- One hook hangs a 1,000 kg hoist from a trolley; another, turned over, carries the load. Both must swivel.
- Pull: 9.81 kN rated, 18 kN at overload; no break below 40 kN.
- Takes bars and links up to 20 mm thick.
- Datum: the shoulder, on the swivel's axis. The shank passes a 17.2 mm bore and, on the load hook, the thrust bearing's 17 mm bore; support and thrust bearing are together 21.7 mm thick, and need 0.3 mm of end play.
- Behind them sits an M16 nut, 19 mm high, locked by a 4 mm spring pin 36 mm from the shoulder.
- Safety latch: a channel 13 mm wide inside, on a 3 mm rivet 15 mm beside the axis and 6.5 mm from the shoulder toward the seat. It reaches 33 mm from the rivet and closes against the inside of the hook's tip. Its spring is 6.2 mm wide.
- Seat at most 104 mm from the shoulder, for headroom.
- Workshop air, oil mist, knocks. 24,000 a year.

A hook must bend before it breaks, and this one must hold 40 kN. I drop forge it in 42CrMo4, so the grain follows the curve, and temper it to 32 HRC for toughness. The same piece serves above and below, so one die makes all 24,000.

The seat lies on the swivel's axis, 60 mm from the shoulder, which leaves headroom unused. The throat is 26 mm for 20 mm bars. The pull runs up to 32 mm from the middle of the hook's back, so the section grows from 19 x 19 mm at the neck to 28 x 20 mm below the seat, then tapers to a slim tip that enters links easily. This bend decides the breaking load, which is to be tested.

The shank is 16.88 mm, free to turn in its bore. A 13 mm relief ends the thread and sees 40,000 / 133 = 301 MPa at 40 kN.

A forged lug, 12.6 mm wide, fits inside the latch with 0.2 mm on each side. A 6.6 mm slot in it houses the spring. Drop forging alone spreads by more than the 0.4 mm of play in the latch, so the lug must be forged a little full and its sides milled or coined to between 12.3 and 12.7 mm.

CAD program (build123d, mm):

```python
"""Hook. One forging serves above and below: throat 26, seat 40 across, shank M16."""

from build123d import *

FORGE_DRAFT, FORGE_STOCK = 5, 1.2
HOOK_NECK, HOOK_TIP_R = (19, 19), 2.5
HOOK_BENDS = [(14, 56, 19, 18), (18.5, 0, 22, 18), (23.5, -56, 27, 20), (50, -90, 28, 20), (34, -65, 19.5, 16), (16, 0, 13.5, 12), (18, 20, 7, 7.5)]
SHANK_D = 17
SHANK_PLAIN = 22
HOOK_THREAD = 16
HOOK_NUT_H = 19
HOOK_PIN_D = 4
HOOK_PIN_Z = -36
SPRING_SLOT = (10.2, 6.6)
LATCH_PIVOT = (15, 0, 6.5)
LUG_HALF = 6.3
LUG_D = 10.6
ADD = Mode.ADD
CUT = Mode.SUBTRACT


def disc(d, *spots):
    with BuildSketch() as sketch:
        with Locations(*(spots or [(0, 0)])):
            Circle(d / 2)
    return sketch.sketch


def oblong(x0, x1, y0, y1, r=0):
    with BuildSketch() as sketch:
        with Locations(((x0 + x1) / 2, (y0 + y1) / 2)):
            Rectangle(abs(x1 - x0), abs(y1 - y0))
        if r:
            fillet(sketch.vertices(), r)
    return sketch.sketch


def polygon(points, r=0):
    """Corners (x, y) with the radius r, or (x, y, radius)."""
    with BuildSketch() as sketch:
        Polygon(*[p[:2] for p in points], align=None)
        for x, y, radius in ((*p, r)[:3] for p in points):
            if radius:
                fillet(sketch.vertices().sort_by_distance((x, y))[0], radius)
    return sketch.sketch


def prism(sketch, start, end, mode=ADD, draft=0, on=Plane.XY):
    """Extrudes a sketch from start to end; with draft it narrows on the way."""
    faces = [face if face.normal_at().Z > 0 else -face for face in sketch.faces()]
    body = extrude(faces, abs(end - start), taper=draft, mode=Mode.PRIVATE)
    if end < start:
        body = body.mirror(Plane.XY)
    add(body.moved(on.offset(start).location), mode=mode)


def rod(d, start, end, mode=ADD):
    way = Vector(end) - Vector(start)
    prism(disc(d), 0, way.length, mode, on=Plane(start, z_dir=way))


def turned(points, mode=ADD, spots=((0, 0),), on=Plane.XY):
    """Revolves a profile of (radius, z) about Z, or about each of some places."""
    body = revolve(Plane.XZ * polygon(points), Axis.Z, mode=Mode.PRIVATE)
    add([body.moved(on.location * Pos(spot)) for spot in spots], mode=mode)


def shaft(start, steps, lead=0.5):
    """A stepped round from start upward with both ends chamfered. A step is (diameter, up to); a third number is the radius at the foot of its shoulders."""
    points, z = [], start
    for before, (d, end, *corner), after in zip([(0,), *steps], steps, [*steps[1:], (0,)]):
        points += [(d / 2, level, *[r for r in corner if neighbour[0] > d + 2 * r]) for level, neighbour in ((z, before), (end, after))]
        z = end
    first, last = points[0][0], points[-1][0]
    turned([(0, start), (first - lead, start), (first, start + lead), *points[1:-1], (last, z - lead), (last - lead, z), (0, z)])


def key_shape(width, length, middle=0):
    with BuildSketch() as sketch:
        with Locations((middle, 0)):
            SlotOverall(length, width)
    return sketch.sketch


SHANK_END, SHANK_PLAY, COLLAR_D, SLOT_END = -SHANK_PLAIN - HOOK_NUT_H, 0.12, 24, 12
SHANK = (SHANK_END, [(HOOK_THREAD, -SHANK_PLAIN - 3), (13, -SHANK_PLAIN, 1), (SHANK_D - SHANK_PLAY, 0)])


def hook_sections():
    sections = [(Pos(), HOOK_NECK)]
    for length, turn, *end in HOOK_BENDS:
        count, start = round(length / 6), sections[-1][1]
        half = Rot(0, -turn / count / 2, 0)
        for k in range(1, count + 1):
            sections.append((sections[-1][0] * half * Pos(0, 0, length / count) * half, [a + (b - a) * k / count for a, b in zip(start, end)]))
    return sections


def hook_forging():
    r, collar = SHANK_D / 2 + FORGE_STOCK, COLLAR_D / 2
    with BuildPart() as part:
        for place, (depth, thickness) in hook_sections():
            with BuildSketch(place):
                RectangleRounded(depth, thickness, 0.42 * min(depth, thickness))
        loft()
        fillet(part.faces().sort_by(Axis.X)[-1].edges(), HOOK_TIP_R)
        turned([(0, SHANK_END - 2), (r, SHANK_END - 0.8, 1.5), (r, -1.6, 1), (collar, -1.2, 1), (collar, 2.5, 2), (5, 8), (0, 8)])
        for side in (-1, 1):
            prism(key_shape(LUG_D, LUG_D + 14, -7).moved(Pos(LATCH_PIVOT[0], LATCH_PIVOT[2])), 0, side * LUG_HALF, draft=FORGE_DRAFT, on=Plane.XZ)
    return part.part


floor, width = SPRING_SLOT
with BuildPart() as part:
    add(hook_forging())
    prism(disc(2 * COLLAR_D), 0, 2 * SHANK_END, CUT)
    shaft(SHANK_END, [*SHANK[1][:-1], (SHANK_D - SHANK_PLAY, 2)], 1.3)
    prism(oblong(floor, 22, -width / 2, width / 2), 0, SLOT_END, CUT)  # room for the latch spring
    prism(disc(3.1, LATCH_PIVOT[::2]), -LUG_HALF, LUG_HALF, CUT, on=Plane.XZ)
    rod(HOOK_PIN_D, (0, -10, HOOK_PIN_Z), (0, 10, HOOK_PIN_Z), CUT)

result = part.part
```
